This is the front half of the painted skirt that hides the wheels and frame of a waiter robot, 300 a year, with little money for tooling. Heights are from the floor and radii from the body's vertical axis. Inside, the castors sweep to a radius of 247 mm near the floor, the base plate reaches 246 mm at a height of 106 mm, and the waist plate reaches 111 mm at 926 to 931 mm. Above, a belt of 118 mm inside radius hangs down to 924 mm, and the torso begins at 940 mm. The rear half meets this one in the crosswise plane through the axis. Three sensor barrels of 18.3 mm look out at 268 mm, straight ahead and 27 degrees to each side, and a loudspeaker 66 mm square sits behind the front at 830 mm. Guests' feet and wet mops touch the skirt.

At 300 a year a shell 0.9 m high does not repay a steel mould, so it is vacuum-formed from ABS, which takes knocks, water and paint. Split in the crosswise plane, the round bell leaves its tool straight forward.

The castors set the hem. With a 3 mm wall and an outer radius of 252 mm, the inside is 249 mm and clears them by 2 mm. The bell narrows to 116 mm at the waist, where it stands 2 mm free of both the waist plate and the belt. It ends at 937 mm, 3 mm below the torso and hidden by the belt. The hem is 25 mm above the floor.

Three 18.5 mm holes, square to the surface, seat the sensors. Nineteen 4 mm holes in two rings round a middle one let the sound out. All are drilled in a jig.

The part in CadQuery (millimetres):

```python
"""Skirt front."""

import math
import cadquery as cq

WALL = 3
SEAM = 0.09
HEM_Z = 25
WAIST_Z = 940
WAIST_R = 116
WAIST_GAP = 3
SKIRT_TOP = WAIST_Z - WAIST_GAP
SKIRT = [(5, 252), (120, 252), (200, 251), (290, 248), (375, 243), (455, 235), (545, 223), (615, 210), (690, 193), (760, 175), (830, 153),
         (880, 133), (910, 119), (925, WAIST_R), (965, WAIST_R)]  # height, radius
PROBE_D = 18.5
SKIRT_PROBE_Z, SKIRT_PROBE_ANGLES = 268, (-27, 0, 27)
SOUND_Z, SOUND_HOLE, SOUND_PITCH = 830, 4, 10  # holes in front of the loudspeaker


def even(rows, count):
    """Rows at even steps, on curves that pass through the given ones and never overshoot them."""
    steps = [math.hypot(b[0] - a[0], max(abs(v - u) for u, v in zip(a[1:4], b[1:4]))) for a, b in zip(rows, rows[1:])]
    rates = [[(v - u) / h for u, v in zip(a, b)] for a, b, h in zip(rows, rows[1:], steps)]
    slopes = [rates[0], *([2 * p * q / (p + q) if p * q > 0 else 0 for p, q in zip(a, b)] for a, b in zip(rates, rates[1:])), rates[-1]]
    out = []
    for i in range(count):
        s, k = i * sum(steps) / (count - 1), 0
        while k < len(steps) - 1 and s > steps[k]:
            s, k = s - steps[k], k + 1
        t, h = s / steps[k], steps[k]
        out.append([(1 + 2 * t) * (1 - t) ** 2 * a + t * (1 - t) ** 2 * h * p + t * t * (3 - 2 * t) * b + t * t * (t - 1) * h * q
                    for a, b, p, q in zip(rows[k], rows[k + 1], slopes[k], slopes[k + 1])])
    return out


def on_body(body, x, z):
    """A place on a body's front, with its z axis pointing out of the surface."""
    line = cq.Edge.makeLine(cq.Vector(x, -700, z), cq.Vector(x, 0, z))
    point = min((v.Center() for v in line.intersect(body.val()).Vertices()), key=lambda p: p.y)
    normal = body.faces("not %PLANE").val().normalAt(point)
    return cq.Plane(origin=point, xDir=cq.Vector(0, 0, 1).cross(normal), normal=normal)


def skirt_body(depth=0.0):
    """A round bell, its surface sunk by depth along the normal."""
    line = [cq.Vector(r, 0, z) for z, r in even(SKIRT, 56)]
    ways = [(line[min(k + 1, len(line) - 1)] - line[max(k - 1, 0)]).normalized() for k in range(len(line))]
    rings = [cq.Wire.makeCircle(p.x - w.z * depth, cq.Vector(0, 0, p.z + w.x * depth), cq.Vector(0, 0, 1)) for p, w in zip(line, ways)]
    return cq.Workplane(obj=cq.Solid.makeLoft(rings))


def circle(radius, count, start=0):
    return [(radius * math.cos(a), radius * math.sin(a)) for a in (math.radians(start + 360 * k / count) for k in range(count))]


SOUND_HOLES = [place for ring in range(3) for place in circle(ring * SOUND_PITCH, max(6 * ring, 1))]

body = skirt_body()
front_half = (
    cq.Workplane("XY", origin=(0, -700, HEM_Z))
    .box(1400, 700 - SEAM, SKIRT_TOP - HEM_Z, centered=(True, False, False))
)
probe_drill = cq.Workplane(on_body(body, 0, SKIRT_PROBE_Z)).circle(PROBE_D / 2).extrude(8, both=True)
sound_drills = (
    cq.Workplane("XZ", origin=(0, -150, SOUND_Z))
    .pushPoints(SOUND_HOLES)
    .circle(SOUND_HOLE / 2)
    .extrude(30, both=True)
)

skirt = body.intersect(front_half).cut(skirt_body(WALL))
for angle in SKIRT_PROBE_ANGLES:
    skirt = skirt.cut(probe_drill.rotate((0, 0, 0), (0, 0, 1), angle))
skirt = skirt.cut(sound_drills)

result = skirt
```
